A benchtop thermocycler pumps heat out of its well block through six Peltier modules. This part takes that heat and gives it to moving air. Positions are x, y in mm from the centre of the modules' seat; air flows along x.

- Modules: 34 mm square, 37.4 mm pitch, two along x by three along y, pressed on with 3.9 kN. The seat must be flat.
- Heat: 800 W at peak. Two fans draw up to 140 m³/h.
- Clamp screws M3 pass at (±41.5, ±16 and ±48), with 8 mm spring stacks beneath.
- Tray screws M3 pass at (±53.5, 0 and ±32).
- Leads: 6 mm holes at (41.6, 0 and ±37.4). Drains: 9 mm holes at (50.5, ±63.6).
- It stands on M4 pillars at (-54, ±50) and (41, ±27), and carries M3 sensor lugs at (53, ±16).
- Room: 124 along x, 148 along y, 80 below the seat.
- 1,000 a year.

800 W into a limited airflow asks for much surface in little room. I use 55 fins, 0.8 mm thick, 67 mm high and 70 mm long: 55 x 2 x 70 x 67 mm² = 0.52 m². Their gaps are 1.8 mm, a ratio of 37:1 that no extrusion die makes, so the fins are skived from a sawn T profile. Aluminium 6063-T6 conducts about 200 W/m K.

The fins end 35 mm either side of centre. The clamp screws' spring stacks begin at 37.5 mm, so they seat on the bare underside of the base, and tools reach every screw from below.

The base is 118 x 141.2 mm and 10.5 mm thick. It spreads heat beyond the modules and leaves depth for M4 threads 7.2 mm long that don't break into the seat. The seat is ground flat after skiving. In all the part is 77.5 mm high, which leaves 2.5 mm below the fins.

CAD program (CadQuery, mm):

```python
"""Heat sink. The centre of the modules' seat lies at (-6, 0, 88.5) here."""

import cadquery as cq

RIGHT, LEFT = -1, 1
SIDES = (RIGHT, LEFT)
PITCH = {3: 0.5, 4: 0.7, 5: 0.8, 6: 1}
CLEAR = {3: 3.4, 4: 4.5}
BLOCK_X = -6
BLOCK_Z = 92.5
CLAMP_X = 41.5
CLAMPS = [(k * CLAMP_X, y) for k in SIDES for y in (-48, -16, 16, 48)]  # 490 N each: 0.57 MPa on the modules
PELTIER_T = 3.6
PELTIER_PITCH = 37.4
FOIL_T = 0.2
LUGS = [(47, 16), (47, -16)]
SINK_X, SINK_Z, FIN_X = (-65, 53), (78, BLOCK_Z - PELTIER_T - 2 * FOIL_T), (BLOCK_X - 35, BLOCK_X + 35)
FIN_T, FIN_PITCH, FIN_H, FINS = 0.8, 2.6, 67, 55
SINK_Y = ((FINS - 1) * FIN_PITCH + FIN_T) / 2
DRAIN_X = 44.5
HOSE = (8, 6)
TRAY_SCREWS = [(BLOCK_X + s * 53.5, y) for s in SIDES for y in (-32, 0, 32)]
PILLARS = [(x, s * y) for x, y in ((-60, 50), (35, 27)) for s in SIDES]
LEAD_HOLES = [(35.6, y) for y in (-PELTIER_PITCH, 0, PELTIER_PITCH)]
LEVER_Y = 63.6
LEAD_D = 6

# Base plate with its through holes
plate = (
    cq.Workplane("XY", origin=(sum(SINK_X) / 2, 0, SINK_Z[0]))
    .box(SINK_X[1] - SINK_X[0], 2 * SINK_Y, SINK_Z[1] - SINK_Z[0], centered=(True, True, False))
    .faces(">Z").workplane(origin=(0, 0, 0))
    .pushPoints(LUGS).hole(3)
    .faces(">Z").workplane(origin=(0, 0, 0))
    .pushPoints(TRAY_SCREWS + [(BLOCK_X + x, y) for x, y in CLAMPS]).hole(CLEAR[3])
    .faces(">Z").workplane(origin=(0, 0, 0))
    .pushPoints(LEAD_HOLES).hole(LEAD_D)
    .faces(">Z").workplane(origin=(0, 0, 0))
    .pushPoints([(DRAIN_X, s * LEVER_Y) for s in SIDES]).hole(HOSE[0] + 1)
)

# Blind M4 threads for the pillars, from below, each with its tapping drill
underside = cq.Workplane("XY", origin=(0, 0, SINK_Z[0]))
threads = underside.pushPoints(PILLARS).circle(4 / 2).extrude(7.2)
pilots = underside.pushPoints(PILLARS).circle((4 - PITCH[4]) / 2).extrude(7.2 + 1.6 * PITCH[4])
plate = plate.cut(threads).cut(pilots)

fins = (
    cq.Workplane("XY", origin=(sum(FIN_X) / 2, 0, SINK_Z[0]))
    .rarray(1, FIN_PITCH, 1, FINS)
    .rect(FIN_X[1] - FIN_X[0], FIN_T)
    .extrude(-FIN_H)
)

result = plate.union(fins)
```
